One side of a camera ball is driven by a motor; the other only needs to be carried. This housing holds the idle side's bearing, 80 a year.

Datum: the plastic fork's inner face, heights towards the ball. The fork has a slot 12.7 mm wide and 2 mm deep for a loosely fitting boss, and four M2.5 screws, evenly spaced on a 24 mm circle, that enter about 4 mm. The ball's own bearings line the housing up as these screws close. The bearing is a shielded 688, 8 x 16 x 5 mm, fixed on a journal of the ball. It lies from 2.5 to 7.5 mm. Next to it on the journal turns a flange of 30 mm, from 9 to 13 mm, and the ball's cheek begins at 13 mm.

Fork and ball are plastic and vary in width by up to 1.5 mm either way. That mustn't load the bearing sideways. The radial load is under 20 N.

The width varies, so the bearing must slide. Its outer ring sits in a 16.03 mm bore, a slip fit, which runs on 1.5 mm behind it. Towards the ball, the housing stops 1.5 mm short of the cheek, and the counterbore's floor is 1.5 mm from the turning flange. So the ball can shift 1.5 mm either way before anything touches.

Such a fit needs a turned bore, so the housing is 6061-T6 bar, with the outside and the bearing bore cut in one chucking. It is 36 mm across and 11.5 mm high. A 31 mm counterbore clears the flange and leaves a 2.5 mm wall.

On the back a boss of 12 mm, 1.5 mm high, enters the fork's slot. Four M2.5 threads go right through the 7.5 mm floor beside the bearing, more than the 4 mm the screws use. A 10 mm hole through the back saves a little weight. The part is anodised.

The model, in FreeCAD:

```python
"""Idler housing."""

import math
import FreeCAD as App
import Part
from FreeCAD import Vector


def sind(a): return math.sin(math.radians(a))


def cosd(a): return math.cos(math.radians(a))


def polar(r, a): return (r * cosd(a), r * sind(a))


def ring(r, count, start=0): return [polar(r, start + 360 * k / count) for k in range(count)]


PITCH_MOTOR = (36, 13)
GIMBAL_SCREWS = ring(12, 4, 45)
HUB_PILOT = (12, 1.5)
IDLER_BEARING, IDLER_FLANGE, IDLER_GAP = (8, 16, 5), (30, 4), 1.5  # bearing 688, whose outer ring floats by the gap and takes up the scatter of fork and ball


def section(points):
    """A closed half section of (radius, height) points, to revolve."""
    corners = [Vector(r, 0, z) for r, z in points]
    return Part.Face(Part.makePolygon(corners + corners[:1]))


def holes_up(points, z, d, depth):
    return [Part.makeCylinder(d / 2, depth, Vector(x, y, z)) for x, y in points]


IDLER_H = PITCH_MOTOR[1] - IDLER_GAP
IDLER_SEAT = PITCH_MOTOR[1] - IDLER_FLANGE[1] - IDLER_GAP - IDLER_BEARING[2]
IDLER_R = (IDLER_BEARING[1] + 0.03) / 2  # a slip fit
HUB_BOSS = [(HUB_PILOT[0] / 2 - 0.3, -HUB_PILOT[1]), (HUB_PILOT[0] / 2, 0.3 - HUB_PILOT[1]), (HUB_PILOT[0] / 2, 0)]
IDLER_BORE = [(IDLER_FLANGE[0] / 2 + 0.5, IDLER_H), (IDLER_FLANGE[0] / 2 + 0.5, IDLER_SEAT + IDLER_BEARING[2]), (IDLER_R + 0.3, IDLER_SEAT + IDLER_BEARING[2]),
              (IDLER_R, IDLER_SEAT + IDLER_BEARING[2] - 0.3), (IDLER_R, IDLER_SEAT - IDLER_GAP), (5, IDLER_SEAT - IDLER_GAP), (5, -HUB_PILOT[1])]
IDLER_HOLES = holes_up(GIMBAL_SCREWS, 0, 2.5, IDLER_SEAT + IDLER_BEARING[2])
points = [*HUB_BOSS, (PITCH_MOTOR[0] / 2, 0), (PITCH_MOTOR[0] / 2, IDLER_H), *IDLER_BORE]

piece = section(points).revolve(Vector(0, 0, 0), Vector(0, 0, 1), 360)
piece = piece.cut(IDLER_HOLES)

result = piece
Part.show(result)
```
